- Holds a breaker's loaded latch and frees it when turned 7° clockwise.
- Datum: axis of its 2 mm pin; x forward, y up, z from the case's middle. Room along the pin: z 4.4 to 6.75; beyond radius 2.8, out to the cover at z 7.5.
- The latch's tail, 1 mm thick from z 4.5, presses toward the pin at radius 7.7, 15° below x, its corner 0.3 below that line. It may sink 1 mm toward the middle. It resets from the pin side outward.
- A 1.7 mm striker rises at x −10.9, z 0, from y −5.45.
- A 1 mm wire rises at z 6.5 under x −10.8 to −7.2, from y 1.2.
- Rest: a 1.9 mm post, radius 5.2, 250°.
- Return spring: bore 4.45 mm, leg held at radius 5.2, 110°.
- Keep a contact arm on its stud at (−8.5, 2.5), below z 3.75.
- An accessory reaches in at radius 12, 103°.
- 500,000 yearly.

The neighbours meet this lever at different depths, which suits a moulding. I use PBT-GF30 V0, stiff and insulating, as a 1.2 mm plate with pegs on both faces.

The catch ends in an arc of 7.66 mm radius about the pin, so the latch's push runs through the pin and does not turn the lever. It overlaps the tail by 0.6 mm, and 7° of turn moves it 0.94 mm. A lip makes the catch 2.4 mm wide, since the tail can sink sideways. A ramp on the inner side lets the returning tail push the lever away and snap back.

A peg 2.6 mm across reaches past the middle plane to meet the striker. A 1.8 mm peg on the other face stands over the wire. The return spring sits on a 4.0 mm hub beside its own post, and a pad holds the contact arm on its stud. The head has a 3.6 mm notch for the accessory.

CAD program (CadQuery, mm):

```python
"""Trip lever, about its pin's axis; z = 0 is the plate's inner face, 4.5 mm from the case's middle."""

from math import asin, cos, degrees, radians, sin, tan
import cadquery as cq

DRAFT = 0.6
RUN = 0.06
FLOOR = 7.5
PIN_D = 2
ARBOR_R, ARBOR_H = 2, 0.9  # the return spring's coil sits on this hub
STUD = (-8.5, 2.5)
PADDLE = (-10.9, -3.6)
PEG = (-8.3, 2.8)
CATCH_R, CATCH_ANGLE, BITE, PADDLE_R = 7.7, -15, 0.6, 1.3
RAMP_R, CATCH_W = 5.3, 2.4  # the catch and its ramp are wider than the latch, which floats and tilts on its pin
LEVER_Z = 4.5
LEVER_T = 1.2
ARM_Z = 3
ARM_T = 1.2
POST_R = 0.9
TRIP_POSTS = ((5.2, 110), (5.2, 250))


def polar(radius, angle):
    return (radius * cos(radians(angle)), radius * sin(radians(angle)))


def discs(radius, z, height, *centres):
    return cq.Workplane("XY", origin=(0, 0, z)).pushPoints(centres).circle(radius).extrude(height)


def drafted(radius, z, amount, centre):
    """A round boss with mould draft: it narrows away from its foot."""
    height = abs(amount)
    tip = radius - height * tan(radians(DRAFT))
    return cq.Solid.makeCone(radius, tip, height, cq.Vector(*centre, z), cq.Vector(0, 0, amount / height))


def turned(angle):
    return cq.Workplane("XY").transformed(rotate=(0, 0, angle))


def finger(height):
    return (
        turned(CATCH_ANGLE)
        .polyline([(0, -2.3), (CATCH_R + 1, -2.6), (CATCH_R + 1, BITE / 2), (CATCH_R - 0.6, BITE / 2), (RAMP_R, -0.5), (0, -0.5)])
        .close()
        .extrude(height)
        .intersect(cq.Workplane("XY").circle(CATCH_R - 0.04).extrude(height))
    )


# rest: angle of the edge that lies against the post; fork: the accessory's notch in the head
rest = TRIP_POSTS[1][1] - degrees(asin(POST_R / TRIP_POSTS[1][0])) - 0.3
fork = turned(103).center(13.5, 0).rect(5, 3.6).extrude(LEVER_T).edges("|Z").fillet(1)
lever = (
    cq.Workplane("XY")
    .polyline([
        (0, 0),
        polar(9.5, 86),
        polar(13.9, 89),
        polar(14.1, 105),
        polar(13.9, 120),
        polar(9.8, 121),
        (STUD[0] - 1.2, STUD[1] + 2.1),
        (PADDLE[0] - 1.7, PADDLE[1] + 0.5),
        (PADDLE[0], PADDLE[1] - 1.8),
        polar(6.5, rest),
    ])
    .close()
    .extrude(LEVER_T)
    .union(finger(LEVER_T))
    .union(discs(2.3, 0, LEVER_T, (0, 0)))
    .union(discs(1.8, 0, LEVER_T, PADDLE))
    .union(discs(2.4, 0, LEVER_T, STUD))
    .cut(fork)
)

# a lip carries catch and ramp on toward the case's middle
lip = finger(LEVER_T - CATCH_W).intersect(
    turned(CATCH_ANGLE)
    .polyline([(RAMP_R, -1.4), (CATCH_R, -1.4), (CATCH_R, BITE), (RAMP_R, BITE)])
    .close()
    .extrude(LEVER_T - CATCH_W)
)

result = (
    lever.union(lip)
    .union(drafted(PADDLE_R, 0, -LEVER_Z - 1.2, PADDLE))
    .union(discs(2, 0, ARM_Z + ARM_T / 2 + 0.15 - LEVER_Z, STUD))
    .union(discs(POST_R, LEVER_T, FLOOR - 0.2 - LEVER_Z - LEVER_T, PEG, polar(*TRIP_POSTS[0])))
    .union(drafted(ARBOR_R, LEVER_T, ARBOR_H, (0, 0)))
    .cut(discs(PIN_D / 2 + RUN, 0, LEVER_T + ARBOR_H, (0, 0)))
)
```
